- Main cloth of an air massage wrap: a flat sleeve that takes the hand, with two bladders pressing on it.
- Hand: up to 84 × 20 mm at the fingers and 85 × 33 mm at the palm, with the thumb inside.
- Datum: start of the fold at the wrist; x negative toward the thumb, y toward the fingertips.
- A side wall 18 mm high is sewn between the two layers along the thumb's side.
- Two bladders are welded to the upper layer's inner face. Two air nipples are welded to its outer face, with 5.8 mm spouts at (−34, 113) and (−32, 21).
- Pressure: 30 kPa, which pulls on the cloth.
- Both ends stay open. Wiped clean.
- 30,000 a year.

If this cloth stretched, the bladders would push it outward instead of pressing the hand. So I use a cloth that does not stretch, 1 mm thick. It is coated with TPU on both faces, because bladders weld to the inside and nipples to the outside.

Both layers come from one blank: two mirrored mitten shapes with the fold between them. That leaves one side to close instead of two. The fold has a 9 mm inside radius, which sets the layers 18 mm apart to match the side wall.

The wrap is 136 mm long and open at both ends. Each layer is about 106 mm wide at the wrist, widens to 133 mm for the thumb, and narrows to about 80 mm at the fingers. The die punches two 6 mm holes for the spouts in the same stroke, so the nipples locate themselves.

CAD program (FreeCAD, mm):

```python
"""Wrap."""

import math
import FreeCAD as App
import Part
from FreeCAD import Vector

CLOTH = 1
WRAP_L = 136
WRAP_R = 9
WRAP_FOLD = 180
WRAP_EDGE = [(-106, 0, 11), (-136, 92, 10), (-117, 98, 10), (-84, 75, 12), (-79, WRAP_L, 10)]  # corners and their radii
SPOUT_HOLE_D = 6
WRAP_TOP = 2 * (WRAP_R + CLOTH)
NIPPLE = {"finger": (-34, 113), "palm": (-32, 21)}


def outline(corners):
    """A face through corners (x, y) or (x, y, radius)."""
    points, runs = [Vector(c[0], c[1], 0) for c in corners], []
    for i, corner in enumerate(corners):
        p, radius = points[i], corner[2] if len(corner) > 2 else 0
        a, b = (points[i - 1] - p).normalize(), (points[(i + 1) % len(points)] - p).normalize()
        half = a.getAngle(b) / 2
        reach = radius / math.tan(half)
        runs.append([p + a * reach, p + (a + b).normalize() * (radius / math.sin(half) - radius), p + b * reach] if radius else [p])
    edges = []
    for run, following in zip(runs, runs[1:] + runs[:1]):
        edges += [Part.Arc(*run).toShape()] if len(run) > 1 else []
        edges.append(Part.LineSegment(run[-1], following[0]).toShape())
    return Part.Face(Part.Wire(edges))


face = outline(WRAP_EDGE + [(0, WRAP_L), (0, 0)])
bottom = face.extrude(Vector(0, 0, CLOTH))
top = bottom.translated(Vector(0, 0, WRAP_TOP - CLOTH))

profile = Part.Face(Part.makePolygon([
    Vector(0, 0, 0),
    Vector(0, WRAP_L, 0),
    Vector(0, WRAP_L, CLOTH),
    Vector(0, 0, CLOTH),
    Vector(0, 0, 0),
]))
fold = profile.revolve(Vector(0, 0, WRAP_R + CLOTH), Vector(0, -1, 0), WRAP_FOLD)

part = bottom.multiFuse([fold, top]).removeSplitter()
for x, y in NIPPLE.values():
    part = part.cut(Part.makeCylinder(SPOUT_HOLE_D / 2, CLOTH, Vector(x, y, WRAP_TOP), Vector(0, 0, -1)))

result = part
Part.show(result)
```
